Needed: 600 cross members a year for the top of a welded machine stand, three in each.

- Each fits between two upright faces 830 mm apart and is joined to them for good; both faces are closed.
- Upper side 653.5 mm above the floor, under a sheet that is welded on later.
- Two of the three carry a robot: two feet with 43 mm soles, 311 mm either side of the middle, up to 400 N each.
- Sag at the middle below 0.2 mm, because the robot's frame stands on it.
- At most 60 mm high, for the drawer below.
- Coated together with the stand.

Sag decides the section, not strength. I take S235 rectangular tube, 40 wide, 50 high and 1.5 mm thick, with a second moment of about 93,000 mm⁴. Each foot stands 104 mm from its end, so even with free ends the middle sinks 0.18 mm. A 40 x 40 tube of the same wall would sink 0.30 mm and miss the limit.

The stress is low: 400 x 104 / 3,720 = 11 MPa.

The tube is sawn square to 830 mm, with no end machining, and welded between the faces. These close its ends, so I drill one 4.5 mm vent in the underside, at mid-length, where nobody sees it. The front member carries no robot, but it has the same length, so one piece serves all three places.

The model, in CadQuery:

```python
"""Top rail."""

import cadquery as cq

STAND_W = 910
TUBE, TUBE_R, TOP_RAIL_H = 40, 3, 50
RAIL_WALL = 1.5
INNER_W = STAND_W - 2 * TUBE


def tube(length, height, wall):
    """Rectangular tube along x on z = 0, with a vent for welding."""
    bore = (
        cq.Workplane("XY", origin=(0, 0, wall))
        .box(length, TUBE - 2 * wall, height - 2 * wall, centered=(True, True, False))
        .edges("|X")
        .fillet(TUBE_R - wall)
    )
    vent = cq.Workplane("XY").circle(4.5 / 2).extrude(wall)
    return (
        cq.Workplane("XY")
        .box(length, TUBE, height, centered=(True, True, False))
        .edges("|X")
        .fillet(TUBE_R)
        .cut(bore)
        .cut(vent)
    )


result = tube(INNER_W, TOP_RAIL_H, RAIL_WALL)
```
